In a toy's wheel drive this gear passes the motor's turning on to the next shaft, at about 5,000 rpm, on a fixed 1 mm steel pin. All teeth are module 0.3 at 20 degrees: the motor's 9-tooth pinion, shifted +0.3 module, runs 5.25 mm from the pin and lies 6.15 to 7.5 mm from the gearbox's middle, and a 31-tooth gear, shifted -0.3, runs 6.15 mm from the pin and lies at 4.7 to 5.9 mm. A spacer ends at 4.4 mm and a 2.9 mm thrust pad stands at 7.6 mm; the stalled motor gives 0.55 mN m, and 400,000 gears are needed a year.

The centre distances settle the teeth: 2 x 5.25/0.3 - 9 = 26 on the motor's side, and 2 x 6.15/0.3 - 31 = 10 on the other. Both sets are moulded in one piece of acetal, which runs well on a steel pin.

The 26 teeth lie at 6.3 to 7.5 mm and the 10 teeth at 4.45 to 6.3 mm, which gives both meshes a full 1.2 mm face. The small set is shifted +0.3 module, which thickens its roots and leaves 0.64 mm of wall round the 1.08 mm bore.

A stalled motor puts 0.55 x 26/9 = 1.6 mN m on the gear, or 1.06 N at the small teeth's 1.5 mm pitch radius. Over a 1.2 mm face, with a form factor of 0.25, that is about 12 MPa, which acetal bears easily. The gate sits in a dimple 0.25 mm deep, outside the thrust pad, so its stub cannot rub.

The part in build123d (millimetres):

```python
"""First gear. Like all gears it is drawn along z, from the gearbox's middle outward."""

import math
from build123d import *

DRAFT = 0.75
PIN_RUN = 1.08
GATE_WELL, GATE_SUNK = 1.2, 0.25  # a wheel's pin gate lies this far below its running face
MODULE, SHIFT, BACKLASH = 0.3, 0.3, 0.06
PINION_TIP, DEDENDUM = 0.9, 1.35  # in modules; the deep roots leave room for the play of the bores
FIRST_TEETH = 26
STEP_TEETH = 10
OUTER_GEARS = 6.3
FACE = 1.2
END_PLAY = 0.1
SPACER_L = 8.8
FIRST_GATE = 2.5


def toward(start, distance, angle):
    return (start[0] + distance * math.cos(math.radians(angle)), start[1] + distance * math.sin(math.radians(angle)))


GEAR_END = OUTER_GEARS + FACE  # the stepped gears' outer running faces


def post(at, d, length, way=(0, 0, 1), draft=DRAFT):
    """A round boss or core pin that is d across at its free end and widens toward its root."""
    plane = Plane(at, z_dir=way)
    if not draft:
        return Solid.make_cylinder(d / 2, length, plane)
    return Solid.make_cone(d / 2, d / 2 + length * math.tan(math.radians(draft)), length, plane)


def gate_well(r, z, out):
    """The dimple for a pin gate, in a face at z that looks up (1) or down (-1)."""
    return post((0, r, z - out * GATE_SUNK), GATE_WELL, 2 * GATE_SUNK, (0, 0, out), 10)


def tooth_shift(teeth):
    return SHIFT if teeth < 17 else -SHIFT


def tip_radius(teeth):
    return MODULE * (teeth / 2 + (PINION_TIP if teeth < 17 else 1) + tooth_shift(teeth))


def gear_outline(teeth, z=0.0):
    """Involute teeth of 20 degrees, the first on +x."""
    pressure, shift = math.radians(20), tooth_shift(teeth)
    pitch, tip = MODULE * teeth / 2, tip_radius(teeth)
    base, root = pitch * math.cos(pressure), pitch - MODULE * (DEDENDUM - shift)
    involute = lambda r: math.tan(angle := math.acos(min(1, base / r))) - angle
    thickness = MODULE * (math.pi / 2 + 2 * shift * math.tan(pressure)) - BACKLASH
    half = lambda r: math.degrees(thickness / 2 / pitch + involute(pitch) - involute(r))
    radii, edges = (root, (max(base, root) + tip) / 2, tip), []
    for k in range(teeth):
        rising, falling = ([(*toward((0, 0), r, 360 * k / teeth + way * half(r)), z) for r in radii] for way in (-1, 1))
        following = (*toward((0, 0), root, 360 * (k + 1) / teeth - half(root)), z)
        edges += [Edge.make_three_point_arc(*rising), Edge.make_line(rising[2], falling[2]), Edge.make_three_point_arc(*falling[::-1]),
                  Edge.make_line(falling[0], following)]
    return Face(Wire(edges))


inner = SPACER_L / 2 + END_PLAY / 2
with BuildPart() as gear:
    extrude(gear_outline(FIRST_TEETH, OUTER_GEARS), FACE, dir=(0, 0, 1))
    extrude(gear_outline(STEP_TEETH, inner), OUTER_GEARS - inner, dir=(0, 0, 1))
    Hole(PIN_RUN / 2)
    add(gate_well(FIRST_GATE, GEAR_END, 1), mode=Mode.SUBTRACT)

result = gear.part
```
